- Keeps fingers out of a toothed belt on the open side of a bench machine.
- Datum: spindle axis, at the outer face of its upright. Distances run rearward, upward and outward.
- Pulleys: 43 mm flanges, 1 to 15 mm outward. The belt is 10 mm wide, 3 to 13 mm outward.
- The motor's axis lies 123.7 mm rearward and 47.5 mm down. It shifts 3 mm forward or rearward to tension the belt.
- Upright: two M4 screws come through it at (-18, -31) and (4, -36), rearward and upward.
- Motor plate: its outer face lies 7 mm inward of the datum face. It has an M4 thread 16 mm rearward and 28.5 mm above the motor's axis.
- A hand may lean on it with 30 N.
- 300 a year; no mould can be paid for.

With no mould allowed, PA12 printed from powder gives the shell, its fixing lug and its inner plate in one piece.

The shell is a long oval with 2 mm walls. It leaves 3 mm outside the pulleys and 2.5 mm round their flanges. Its far end is centred 2 mm beyond the motor's nominal place, so the pulley stays at least 1 mm clear at both ends of the tensioning travel.

The rim stops level with the belt's inner edge. A 26 mm wide plate between the two runs fills the way into the nips; it ends 4.5 mm from each flange at the nominal setting.

The lug takes two threaded inserts for the upright's screws. Round the motor the wall runs on and stands on the motor plate, so a leaning hand is carried at both ends. The ear there has a slot with 6 mm of travel. Stiffness under 30 N remains to be tested.

The part in FreeCAD (millimetres):

```python
"""Belt guard. The origin is on the spindle's axis at the guard's outer face, 20 mm outward of the datum; x runs rearward, y upward and z inward."""

import FreeCAD as App
import Part
from FreeCAD import Vector
from math import cos, radians, sin

CLEARANCE = {3: 3.4, 4: 4.5, 5: 5.5, 6: 6.6}
UPRIGHT_X = -100
GUARD_SCREWS = [(-18, -31), (4, -36)]
BELT_CENTRES = 132.5
BELT_FALL = 21
PULLEY_FLANGE = 43
MOTOR_RUN, MOTOR_DROP = BELT_CENTRES * cos(radians(BELT_FALL)), BELT_CENTRES * sin(radians(BELT_FALL))
MOTOR_X = -85
MOTOR_PLATE_T = 8
MOTOR_SLOT_TRAVEL = 6
GUARD_X, GUARD_DEPTH, GUARD_R, GUARD_WALL, GUARD_BOSS, GUARD_LUG_T, GUARD_CENTRES = -120, 17, 26, 2, 10, 6, BELT_CENTRES + 2
GUARD_ROOTS = [(-11, -18), (3, -22), (30, -33)]  # where the lug meets the wall
GUARD_EAR, GUARD_EAR_T, GUARD_EAR_W = (16, 28.5), 8, 11  # from the motor's axis: a third screw holds the guard's far end to the motor plate
GUARD_REST = MOTOR_X - MOTOR_PLATE_T - GUARD_X
NIP_W, NIP_T, NIP_GAP = 26, 3, 4.5  # a plate between the belt's runs keeps fingers out of the nips
UP = Vector(0, 0, 1)


def hull(places, r, z, height):
    """A prism round equal circles, whose centres go counterclockwise."""
    centres = [Vector(x, y, z) for x, y in places]
    edges = []
    for i, centre in enumerate(centres):
        following = centres[(i + 1) % len(centres)]
        before = (centre - centres[i - 1]).normalize()
        after = (following - centre).normalize()
        start = centre + Vector(before.y, -before.x, 0) * r
        middle = centre + (before - after).normalize() * r
        end = centre + Vector(after.y, -after.x, 0) * r
        edges.append(Part.Arc(start, middle, end).toShape())
        edges.append(Part.LineSegment(end, end + following - centre).toShape())
    return Part.Face(Part.Wire(edges)).extrude(Vector(0, 0, height))


reach = UPRIGHT_X - GUARD_X
far = Vector(GUARD_CENTRES * cos(radians(BELT_FALL)), -GUARD_CENTRES * sin(radians(BELT_FALL)), 0)
ear = Vector(MOTOR_RUN + GUARD_EAR[0], -MOTOR_DROP + GUARD_EAR[1], 0)


def oval(r, z, height):
    return hull([(0, 0), (far.x, far.y)], r, z, height)


# Lug against the upright's outer face, with a buttress at its rear screw
front_screw, rear_screw = GUARD_SCREWS
front_root, middle_root, rear_root = GUARD_ROOTS
lug = hull([front_screw, rear_screw, rear_root, middle_root, front_root], GUARD_BOSS / 2, reach - GUARD_LUG_T, GUARD_LUG_T)
buttress = hull([rear_screw, rear_root, middle_root], GUARD_BOSS / 2, reach - GUARD_DEPTH, GUARD_DEPTH)

guard = oval(GUARD_R, 0, GUARD_DEPTH)
guard = guard.makeFillet(1.5, [e for e in guard.Edges if e.CenterOfMass.z < 0.01])

# Round the motor's pulley the wall runs on, and stands on the motor plate; the ear's slot allows for the belt's tension
wall = Part.makeCylinder(GUARD_R, GUARD_REST - GUARD_DEPTH, far + UP * GUARD_DEPTH, UP, 180)
wall = wall.rotated(far, UP, -BELT_FALL - 90)

left, right = ear.x - MOTOR_SLOT_TRAVEL / 2, ear.x + MOTOR_SLOT_TRAVEL / 2
low_y = ear.y - GUARD_R
ear_z = GUARD_REST - GUARD_EAR_T
tab = hull([(left, low_y), (right, low_y), (right, ear.y), (left, ear.y)], GUARD_EAR_W / 2, ear_z, GUARD_EAR_T)
tab = tab.cut(hull([(left, ear.y), (right, ear.y)], CLEARANCE[4] / 2, ear_z - 1, GUARD_EAR_T + 2))

part = guard.multiFuse([lug, buttress, wall, tab]).removeSplitter()
part = part.cut(oval(GUARD_R - GUARD_WALL, GUARD_WALL, GUARD_REST))

nips = []
for width, low in ((NIP_T, GUARD_WALL), (NIP_W, GUARD_DEPTH - NIP_T)):
    plate = Part.makeBox(BELT_CENTRES, width, GUARD_DEPTH - low, Vector(0, -width / 2, low))
    plate = plate.rotated(Vector(0, 0, 0), UP, -BELT_FALL)
    for x, y in ((0, 0), (MOTOR_RUN, -MOTOR_DROP)):
        plate = plate.cut(Part.makeCylinder(PULLEY_FLANGE / 2 + NIP_GAP, GUARD_DEPTH + 2, Vector(x, y, -1)))
    nips.append(plate)
part = part.multiFuse(nips).removeSplitter()

for x, y in GUARD_SCREWS:
    part = part.cut(Part.makeCylinder(5 / 2, GUARD_LUG_T + 1, Vector(x, y, reach - GUARD_LUG_T - 1)))

result = part.removeSplitter()
Part.show(result)
```
